- Carries a slot die up and down by 25 mm, set by a micrometer against a spring.
- Datum: the table's foot at mid-width, in the plane of the fixed base's front face. The foot travels from 0.8 to 25.8 mm above the base's foot.
- Base: 65 mm high, with a 60° dovetail way 7 mm deep. Between fixed flank and gib it is 20 mm wide at the mouth.
- Spring: 10 mm outside, from below, axis 0.75 mm forward; its upper end pushes 36 mm up with 18 to 39 N.
- Micrometer spindle: presses down 4 mm forward, 58.5 mm up.
- Die bracket: 9 mm thick, its flat rear face 8 mm forward. It has M4 clearance holes at ±22 mm, 13 and 31 mm up, and hangs on two 4 mm pins at ±22 mm, 42 mm up.
- A blocked die takes 140 N fore or aft at its lips, 30 mm below the datum.
- Solvents are wiped off daily.
- 150 a year.

Plate and dovetail tongue are milled from one piece of 6061, with the sliding face and flanks cut in one set-up so that they stay parallel. Hard anodising resists wear.

- **Tongue:** 38 mm long. With 25 mm of travel it stays inside the 65 mm base.
- **Spring:** it sits in a 10.5 mm bore, 36 mm deep, half in the plate and half in the tongue. Together these are 14.5 mm thick, which leaves 2 mm of wall in front and behind.
- **Strength:** the bore leaves 9.4 mm of the tongue's neck. 140 N at 49 mm gives 6,860 / (9.4 x 38² / 6) = 3 MPa.
- **Micrometer:** a 4 mm steel pin, pressed into the top and 0.5 mm proud, meets the spindle. Bare aluminium would dent and shift the reading.
- **Bracket:** M4 threads go through the 8 mm plate. M4 x 16 screws end 1 mm short of the sliding face. Two tight 4 mm holes hold the pins.

The model, in OpenSCAD:

```openscad
// Slide table. Forward is -x. The origin is at the table's foot at mid-width,
// 13 mm behind the brief's datum, in the plane of the base's rear face.

$fn = 96;

eps = 0.01;

// Rotations that turn +z to each way
UP = [0, 0, 0];
DOWN = [180, 0, 0];
LEFT = [0, -90, 0];

PLAY = 0.05;
SPRING_ROOM = 0.5;
PIN_TIGHT = 0.02;
LOCATING_PIN = [4, 12];
SLIDE_W = 60;
SLIDE_T = 13;
DOVETAIL_NECK = 20;
DOVETAIL_DEPTH = 7;
DOVETAIL_ANGLE = 60;
DOVETAIL_L = 38;
FLARE = 1 / tan(DOVETAIL_ANGLE);
TABLE_T = 8;
TABLE_H = 58;
TABLE_Z = 5;  // table's foot above the base's foot, from which the heights of the bracket's screws and pins are given
LIFT_SPRING_X = -13.75;
LIFT_SPRING_D = 10;
LIFT_SPRING_BORE_L = 36;
ANVIL = [4, 8];
MICROMETER_X = -17;
ANVIL_H = 0.5;
DIE_BRACKET_SCREWS = [for (y = [-22, 22], z = [18, 36]) [y, z]];
TILT_PINS = [[-22, 47], [22, 47]];

back = -SLIDE_T - PLAY;
depth = DOVETAIL_DEPTH - 0.5;

// Half the dovetail's width, so far into the slide base.
function flank(depth) = DOVETAIL_NECK / 2 + depth * FLARE;

// Holes that start at each place and run along way.
module drill(places, way, d, depth) {
    for (at = places)
        translate(at)
            rotate(way)
                translate([0, 0, -eps])
                    cylinder(d = d, h = depth + eps);
}

// The flanks run on into the table by eps.
module dovetail() {
    root = -PLAY - eps;
    linear_extrude(DOVETAIL_L)
        polygon([
            [root - SLIDE_T, PLAY - flank(root)],
            [depth - SLIDE_T, PLAY - flank(depth)],
            [depth - SLIDE_T, flank(depth) - PLAY],
            [root - SLIDE_T, flank(root) - PLAY]
        ]);
}

module table() {
    difference() {
        union() {
            translate([-SLIDE_T - TABLE_T, -SLIDE_W / 2, 0])
                cube([TABLE_T - PLAY, SLIDE_W, TABLE_H]);
            dovetail();
        }
        drill([[LIFT_SPRING_X, 0, 0]], UP, LIFT_SPRING_D + SPRING_ROOM, LIFT_SPRING_BORE_L);
        drill([[MICROMETER_X, 0, TABLE_H]], DOWN, ANVIL[0] - PIN_TIGHT, ANVIL[1] - ANVIL_H);
        drill([for (p = DIE_BRACKET_SCREWS) [back, p[0], p[1] - TABLE_Z]], LEFT, 4, TABLE_T);  // M4
        drill([for (p = TILT_PINS) [back, p[0], p[1] - TABLE_Z]], LEFT, LOCATING_PIN[0] - PIN_TIGHT, TABLE_T);
    }
}

table();
```
